A vane actuator working at up to 6 bar needs the front half of its housing, 1,500 a year. Measured forward from the joint with the rear half (34 mm across, with the joint's O-ring in it), the 20 mm chamber ends at 7.5, a 9 x 2.5 mm bearing lies from 10.8 to 13.3 with a 9 mm O-ring and a flared rubber cuff behind it, and a 6.2 mm spacer turns with the shaft beyond; an adaptor with a 12 mm bore, 5.5 mm long, seats at 10.5. Three M3 bolts enter 5.5 mm from the joint at 14.25 mm radius, and three enter 4.8 mm from the adaptor at 14.5 mm, midway between them; 2 mm dowels stand 3 mm into both faces at 14.5 mm radius, at ±90 degrees (joint) and 30 degrees (adaptor) from one joint bolt, where a fixed wall's four 2.2 mm pegs enter the roof by 1.15 mm at 7.2 mm radius, ±18 and ±100 degrees.

Bearing and chamber must share one axis, so both are bored from the joint side in a piece turned from aluminium 6061 and hard anodised.

The bearing stands beyond the adaptor's seat. A boss 4 mm high therefore carries it, and the boss's outside, 11.96 mm, centres the adaptor as well. A 7.5 mm opening lets the spacer through and leaves a lip for the outer ring, with 0.02 mm of end float. A 20° ramp at the chamber end leads in the O-ring and gives the cuff its seat.

The joint face stays flat, as the O-ring's groove is in the other half. Threads are 6.5 mm deep from the joint and 5.6 mm from the front, longer than the screws reach. The two sets stand 60° apart, so their blind holes pass each other. Dowel holes are 2.04 mm, a slip fit, because the dowels are pressed into the mating pieces. Peg holes are 2.4 mm wide and 1.5 mm deep.

The part in build123d (millimetres):

```python
"""Front body."""

import math
from build123d import *

FINGERS = 3
BETWEEN = 180 / FINGERS  # from a joint bolt to the adaptor's bolts beside it
# These three heights count from the rear half's mounting face; the part itself is built forward from the joint, at z = 0
SEAM_Z = 10
ADAPTOR_Z = 20.5
CHAMBER_Z = 11.5  # middle of the vane chamber
PITCH = {1.6: 0.35, 2: 0.4, 2.5: 0.45, 3: 0.5}
TAP_DRILL = {1.6: 1.25, 2: 1.6, 2.5: 2.05, 3: 2.5}
DRILL_POINT = 140
LEAD_IN = 0.3
EDGE = 0.2
SLIP = 0.04  # play of a pilot, a dowel or a running fit
BODY_D = 34
BOSS_D = 12  # the adaptor's bore; the boss is smaller by SLIP
BOLT_R = 14.5  # the front face's 3 x M3 on PCD 29, and the dowels of both faces
BOLT_M = 3
JOINT_R = 14.25  # the joint bolts' heads lie flush with the outside
CHAMBER_D, CHAMBER_H, CHAMBER_CORNER = 20, 12, 1.5
CHAMBER_EDGE = 0.15  # a radius that the seals fill; their own round corners lead them in, as a chamfer here would pass air round the vane
RAMP_D, RAMP_H = 9.8, 1.1  # 20 degree lead-in of the shaft seals' bores, wider than the O-rings
RELIEF_D = 7.5
END_FLOAT = 0.02  # behind each bearing; each seat is bored within 0.01 of its joint face, so the vane stays centred
FRONT_BOSS_H = 4
DOWEL_D, DOWEL_L, DOWEL_DEPTH, DOWEL_ROOM, DOWEL_DRILL, DOWEL_MOUTH = 2, 6, 3, 0.6, 1.8, 2.6  # m6, pressed into H7 in the mating pieces
JOINT_DOWEL_ANGLES, BODY_DOWEL_ANGLE = (90, -90), 30  # from the stopper, the fixed wall, which lies toward +X in line with a joint bolt
BEARING_D = 9
BEARING_W = 2.5
CUFF_END = 6.8
GLAND_W = 2
BACKUP_T = 0.5
SHOULDER = CUFF_END + GLAND_W + BACKUP_T
SEAT = SHOULDER + BEARING_W
ARM_R = 7.2
PEG_HOLE = 2.4
PEG_DEPTH = 1.5
PEG_ANGLES = (18, 100)
BOLT_DEPTH = 5.6
JOINT_BOLT_DEPTH = 6.5
ROOF_Z = CHAMBER_Z + CHAMBER_H / 2
FRONT_H = ADAPTOR_Z - SEAM_Z
FRONT_SEAT_Z = CHAMBER_Z + SEAT + END_FLOAT
SLIP_HOLE = (DOWEL_D + SLIP, DOWEL_L - DOWEL_DEPTH + DOWEL_ROOM)
DOWN = (Align.CENTER, Align.CENTER, Align.MAX)


def polar(r, angle):
    return r * math.cos(math.radians(angle)), r * math.sin(math.radians(angle))


def point_h(d):
    """Height of a drill's point."""
    return d / 2 / math.tan(math.radians(DRILL_POINT / 2))


def drilled_depth(m, depth):
    """Depth of the tap drill's full diameter under a blind thread."""
    return depth + 1.8 * PITCH[m]


def mouth_d(m):
    """Diameter of the chamfer at the mouth of a thread."""
    return m + 0.6 * PITCH[m]


def half_section(corners):
    """Half the section of a round piece. A corner is (r, z), with a chamfer's size or a negative radius as a third number."""
    with BuildSketch(Plane.XZ) as sketch:
        with BuildLine():
            Polyline([c[:2] for c in corners], close=True)
        make_face()
        for r, z, size in (c for c in corners if len(c) == 3):
            corner = sketch.vertices().sort_by_distance((r, z, 0))[0]
            chamfer(corner, size) if size > 0 else fillet(corner, -size)
    return sketch.sketch


def drilled_hole(d, depth):
    """Cuts a blind hole with its point, down from each current location."""
    Cylinder(d / 2, depth, align=DOWN, mode=Mode.SUBTRACT)
    with Locations((0, 0, -depth)):
        Cone(0, d / 2, point_h(d), align=DOWN, mode=Mode.SUBTRACT)


def countersink(d, hole):
    """Cuts a 90 degree mouth at each current location."""
    Cone(hole / 2, d / 2, (d - hole) / 2, align=DOWN, mode=Mode.SUBTRACT)


def tapped_hole(m, depth, blind=True, mouth=None):
    """Cuts a thread at its major diameter, down from each current location."""
    if blind:
        drilled_hole(TAP_DRILL[m], drilled_depth(m, depth))
    Cylinder(m / 2, depth, align=DOWN, mode=Mode.SUBTRACT)
    countersink(mouth or mouth_d(m), m)


def dowel_hole(d, depth):
    """Cuts a blind reamed hole, down from each current location."""
    drilled_hole(DOWEL_DRILL, depth + DOWEL_ROOM)
    Cylinder(d / 2, depth, align=DOWN, mode=Mode.SUBTRACT)
    countersink(DOWEL_MOUTH, d)


def peg_places():
    """The stopper has a peg at each side of its seal and near the end of each arm, above and below."""
    return [polar(ARM_R, side * angle) for side in (1, -1) for angle in PEG_ANGLES]


roof, seat, top = ROOF_Z - SEAM_Z, FRONT_SEAT_Z - SEAM_Z, FRONT_H + FRONT_BOSS_H
with BuildPart() as body:
    revolve(half_section([
        (CHAMBER_D / 2, 0, -CHAMBER_EDGE), (BODY_D / 2, 0, EDGE), (BODY_D / 2, FRONT_H, EDGE),
        ((BOSS_D - SLIP) / 2, FRONT_H), ((BOSS_D - SLIP) / 2, top, LEAD_IN), (RELIEF_D / 2, top), (RELIEF_D / 2, seat),
        (BEARING_D / 2, seat), (BEARING_D / 2, roof + RAMP_H), (RAMP_D / 2, roof), (CHAMBER_D / 2, roof, -CHAMBER_CORNER)]), Axis.Z)
    # Threads and dowel holes in the joint face
    with Locations(Rot(180, 0, 0)), PolarLocations(JOINT_R, FINGERS):
        tapped_hole(BOLT_M, JOINT_BOLT_DEPTH)
    with Locations(*[Pos(*polar(BOLT_R, a)) * Rot(180, 0, 0) for a in JOINT_DOWEL_ANGLES]):
        dowel_hole(*SLIP_HOLE)
    # Threads and dowel hole for the adaptor
    with Locations((0, 0, FRONT_H)), PolarLocations(BOLT_R, FINGERS, BETWEEN):
        tapped_hole(BOLT_M, BOLT_DEPTH)
    with Locations((*polar(BOLT_R, BODY_DOWEL_ANGLE), FRONT_H)):
        dowel_hole(*SLIP_HOLE)
    # Recesses for the stopper's pegs
    with Locations(Pos(0, 0, roof) * Rot(180, 0, 0)), Locations(*peg_places()):
        drilled_hole(PEG_HOLE, PEG_DEPTH)

result = body.part
```
